- Lever that turns a mini servo's rotation into pushrod movement. Supplied loose; the pilot fits it and may move it often.
- Shaft: 20-tooth spline, 4.8 mm over the tips and 4.3 at the roots, standing 3 mm above a tower 13.3 across that the arm must clear.
- Screw: 2 × 4.5, head 3.8 across and 1.3 high, into a hole 4.6 deep in the shaft's end.
- Pushrod: 0.9 mm wire. The pilot chooses its radius in steps, from about 9 mm to at least 15.
- At stall the shaft gives 0.12 N·m; travel 80° each way.
- Outdoors, often damp.
- 100,000 a year.

Pilots push this on and off, so it needs a tough material that grips without cracking: PA6, moulded. The socket is 0.04 mm tight on the spline once the nylon has taken up moisture, with a cone at its mouth to start it.

Five 1 mm holes run from 8.4 to 16.8 mm at a pitch of 2.1. At the outer one stall pulls with 0.12 / 0.0168 = 7.1 N. The blade is 1.4 mm thick and tapers from 5.4 to 3.6. At the hub's edge it is 5.0 wide, and 7.1 × 13.2 mm bends it to about 16 MPa. Damp nylon bears about 45.

The hub is 7.2 across and 4 high with a socket 2.6 deep. That is less than the spline's 3 mm, so the hub clears the tower by 0.4. The screw's head sinks 0.8 mm into a seat and clamps a floor of 0.6.

The model, in FreeCAD:

```python
"""Long arm."""

import FreeCAD as App
import Part
from FreeCAD import Vector
from math import cos, radians, sin, tan

DRAFT = 0.6  # degrees
LEAD_IN = 0.3
ARM_CLEAR = 2.2
SPLINE_TEETH, SPLINE_D, SPLINE_ROOT_D = 20, 4.8, 4.3
SPLINE_GRIP = 0.04  # the arms' sockets are so much tight, once the nylon is conditioned
ARM_HUB_D, ARM_HUB_H, ARM_T, ARM_EDGE = 7.2, 4, 1.4, 0.3
HEAD_SEAT_D, ARM_FLOOR = 4, 0.6  # the screw's head is sunk into the arm's outer face
ROD_HOLE, ROD_PITCH = 1, 2.1
LONG_ROOT_W, LONG_TIP_W, LONG_REACH, LONG_HOLES = 5.4, 3.6, 16.8, 5


def spline_outline(z, fit=0.0):
    """The serration of the output shaft and of the arms' sockets."""
    step = 360 / SPLINE_TEETH
    tooth = [(SPLINE_ROOT_D, -0.4), (SPLINE_D, -0.1), (SPLINE_D, 0.1), (SPLINE_ROOT_D, 0.4)]
    points = [Vector(*polar((d + fit) / 2, (k + share) * step), z) for k in range(SPLINE_TEETH) for d, share in tooth]
    return Part.Face(Part.makePolygon(points + points[:1]))


def polar(r, angle):
    return r * cos(radians(angle)), r * sin(radians(angle))


def fillet_top(shape, z, radius):
    """Round all the edges that lie at height z."""
    return shape.makeFillet(radius, [e for e in shape.Edges if e.CenterOfMass.z > z - 1e-4])


def servo_arm(root_w, tip_w, reach, holes):
    """A single arm with its socket up. holes: (x, y, diameter)."""
    sides = Part.makePolygon([
        Vector(reach, tip_w / 2, 0),
        Vector(0, root_w / 2, 0),
        Vector(0, -root_w / 2, 0),
        Vector(reach, -tip_w / 2, 0),
    ])
    tip = Part.Arc(Vector(reach, -tip_w / 2, 0), Vector(reach + tip_w / 2, 0, 0), Vector(reach, tip_w / 2, 0))
    profile = Part.Face(Part.Wire(sides.Edges + [tip.toShape()]))
    arm = fillet_top(profile.extrude(Vector(0, 0, ARM_T)), ARM_T, ARM_EDGE)

    hub_top_r = ARM_HUB_D / 2 - ARM_HUB_H * tan(radians(DRAFT))
    hub = fillet_top(Part.makeCone(ARM_HUB_D / 2, hub_top_r, ARM_HUB_H), ARM_HUB_H, ARM_EDGE)
    arm = arm.fuse(hub).removeSplitter()

    arm = arm.cut(spline_outline(ARM_T, -SPLINE_GRIP).extrude(Vector(0, 0, ARM_HUB_H - ARM_T)))
    arm = arm.cut(Part.makeCone(SPLINE_D / 2 - LEAD_IN, SPLINE_D / 2 + LEAD_IN / 2, 1.5 * LEAD_IN,
                                Vector(0, 0, ARM_HUB_H - 1.5 * LEAD_IN)))
    for x, y, d in [(0, 0, ARM_CLEAR)] + holes:
        arm = arm.cut(Part.makeCylinder(d / 2, ARM_T, Vector(x, y, 0)))
    arm = arm.cut(Part.makeCylinder(HEAD_SEAT_D / 2, ARM_T - ARM_FLOOR))
    return arm.removeSplitter()


holes = [(LONG_REACH - k * ROD_PITCH, 0, ROD_HOLE) for k in range(LONG_HOLES)]

result = servo_arm(LONG_ROOT_W, LONG_TIP_W, LONG_REACH, holes)
Part.show(result)
```
